Twelve stacks of this sheet, each one tooth, form the 60 mm long stator of a servo motor, and 28.8 million sheets are needed a year. About the motor's axis, the ring is gripped by a 92 mm aluminium bore and leaves 0.6 mm round a 46 mm rotor; a 3 mm pin reaches in to radius 45 at one joint between teeth and takes 208 N at peak torque, also when the hot bore has let go of the ring. Each tooth is wound before the ring is closed, with 32 turns of 1.2 mm wire, up to 11 side by side, over a 0.25 mm liner; it carries 0.5 mWb, and an end piece locates on it with a 1.84 mm peg at radius 42.5.

Because the ring may come loose in its bore, the segments must hold each other. Each has a tongue on one side and a matching groove on the other, with 0.02 mm of play. The tongue's head is wider than its neck, so that segments slide together along the axis and can't part sideways. The head's centre lies 0.75 mm beyond the joint, because the 0.25 mm blends widen the neck: at 0.55 mm they would leave the groove a mouth of 1.76 mm for a head of 1.80 mm, which holds 0.02 mm a side, no more than the play. At 0.75 mm the mouth is 1.62 mm and holds 0.09 mm a side.

The tooth is 8 mm wide, which keeps the steel at 0.0005 / (0.008 x 0.060) = 1.0 T. Its flank leaves 14.4 mm for the 13.2 mm of eleven wires. The shoe spreads to 10.4 mm and leaves slot mouths of about 1.9 mm, which is possible because the tooth is wound in the open.

Half a notch at each joint makes one of 3.1 x 1.2 mm for the pin, so any joint can take it. The outside lies on 92.1 mm for a tight fit. Stamping from 0.5 mm M400-50A gives 120 sheets a stack, and a 2 mm hole takes the peg.

The part in build123d (millimetres):

```python
"""Stator lamination."""

import functools
import math
from build123d import *

STATOR_SEAT_D = 92
DOWEL_D = 3
TEETH = 12
SHEET = 0.5
ROTOR_D, AIR_GAP = 46, 0.6
SHRINK_FIT = 0.1  # the frame is warmed to 150 C for it, and at these sizes grips up to 115 C; hot or cold, the key pin carries the torque and the tongues hold the ring
BORE_R, YOKE_R = ROTOR_D / 2 + AIR_GAP, (STATOR_SEAT_D + SHRINK_FIT) / 2
TOOTH_W, SHOE_W, SHOE_X, SLOT_X, SLOT_FILLET = 8, 10.4, 23.9, 39.5, 0.6
TONGUE_R, TONGUE_AT, TONGUE_OUT, TONGUE_PLAY = 0.9, 42.8, 0.75, 0.02  # its head is 0.18 wider than the groove's mouth, so the twelve segments lock into a ring; nearer the joint, the blends would open the mouth
NOTCH_W, NOTCH_DEPTH = DOWEL_D + 0.1, 1.2  # at each joint; the top one runs on the frame's key pin, and the resin fills the others
PEG_X, PEG_HOLE = 42.5, 2


def polar(r, degrees):
    return r * math.cos(math.radians(degrees)), r * math.sin(math.radians(degrees))


def outline(points, plane=Plane.XY):
    """A polygon through (u, v) or (u, v, corner radius)."""
    with BuildSketch(plane) as sketch:
        flat = [p[:2] for p in points]
        Polygon(*flat, align=None)
        for u, v, radius in (p for p in points if len(p) == 3):
            fillet(sketch.vertices().sort_by_distance((u, v, 0))[0], radius)
    return sketch.sketch


SHOE_ROOT = SHOE_X + (SHOE_W - TOOTH_W) / 2


def tongue_outline(joint, play):
    """The tongue at the joint that lies at that angle, with the blends at its neck; with play, the groove for it."""
    with BuildSketch() as sketch:
        with Locations((TONGUE_AT, TONGUE_OUT)):
            Circle(TONGUE_R + play)
        with Locations((TONGUE_AT, 0)):
            Rectangle(4 * TONGUE_R, TONGUE_R, align=(Align.CENTER, Align.MAX))
        fillet(sketch.vertices().filter_by(lambda v: abs(v.X - TONGUE_AT) < TONGUE_R), 0.25)
    return Rot(0, 0, joint) * sketch.sketch


@functools.cache
def segment_outline():
    """One T-shaped segment with its tooth along x: shoe, tooth, yoke, and at its joints a tongue, a groove and half a notch."""
    half = 180 / TEETH
    side = [(BORE_R - 2, SHOE_W / 2), (SHOE_X, SHOE_W / 2), (SHOE_ROOT, TOOTH_W / 2, SLOT_FILLET), (SLOT_X, TOOTH_W / 2, SLOT_FILLET), (SLOT_X, SLOT_X * math.tan(math.radians(half))), polar(YOKE_R + 5, half)]
    with BuildSketch() as sketch:
        add(outline([*((p[0], -p[1], *p[2:]) for p in side), *side[::-1]]))
        Circle(YOKE_R, mode=Mode.INTERSECT)
        Circle(BORE_R, mode=Mode.SUBTRACT)
        add(tongue_outline(half, 0))
        add(tongue_outline(-half, TONGUE_PLAY), mode=Mode.SUBTRACT)
        with PolarLocations(YOKE_R, TEETH, half):
            RectangleRounded(2 * NOTCH_DEPTH, NOTCH_W, 0.25, mode=Mode.SUBTRACT)
        with Locations((PEG_X, 0)):
            Circle(PEG_HOLE / 2, mode=Mode.SUBTRACT)
    return sketch.sketch


with BuildPart() as lamination:
    extrude(segment_outline(), SHEET, dir=(0, 0, 1))

result = lamination.part
```
